- Job: hold a pump's crank at the right distance from its main bearing, so that the rods stand under their heads.
- It sits on a shaft of 11.97 mm and fills a gap of 13.35 mm.
- One end meets the bearing's inner ring: bore 15 mm, outside 21.4 mm. It must not touch the seal or the outer ring.
- The other end meets a balance weight with a 22 mm hub.
- The shaft steps up to 15 mm only 0.5 mm inside the bearing.
- A nut at the shaft's end clamps the row with about 6 kN.
- A fixed housing with a 28.6 mm hole surrounds it. Shaft, weight and inner ring turn together at 1,425 rpm.

Length matters most here, and the two ends must be parallel, or the nut would bend the shaft. A plain ring turned from free-cutting steel bar and faced at both ends does that cheaply.

I choose 20 mm outside. That is a stock bar size, so the outside needs no turning, and it stays inside the bearing's 21.4 mm inner ring. The bore is 12.1 mm, which slides over the shaft with 0.13 mm of play.

Contact with the bearing is smallest, between 15 and 20 mm: 137 mm². At 6 kN that gives 44 MPa, well within what the steel bears. The sleeve needs no keyway, since it carries no torque of its own.

The part in FreeCAD (millimetres):

```python
"""Sleeve. Spaces the crank from the main bearing, which puts each rod under its head."""

import FreeCAD as App
import Part
from FreeCAD import Vector

CASE_Y = 66
HEAD_Y = 30.9  # middle of each crank
ROD_BEARING = (20, 23.8, 32, 7)
SPACER_T = 0.5
END_SPACER_T = 4
JOURNAL_L = 2 * ROD_BEARING[3] + SPACER_T + END_SPACER_T
JOURNAL_FROM = -ROD_BEARING[3] - SPACER_T / 2
JOURNAL_TO = JOURNAL_FROM + JOURNAL_L
WEIGHT_BORE = 12.1
WEIGHT_T = 6.5
CRANK_Y = HEAD_Y + JOURNAL_TO + WEIGHT_T  # the weights' outer faces
MAIN_FLOOR = -4
MAIN_Y = CASE_Y + MAIN_FLOOR
SLEEVE_D, SLEEVE_L = 20, MAIN_Y - CRANK_Y
bore = WEIGHT_BORE
outside = SLEEVE_D
thick = SLEEVE_L

p = Part.makeCylinder(outside / 2, thick)
p = p.cut(Part.makeCylinder(bore / 2, thick + 2, Vector(0, 0, -1)))

result = p
Part.show(result)
```
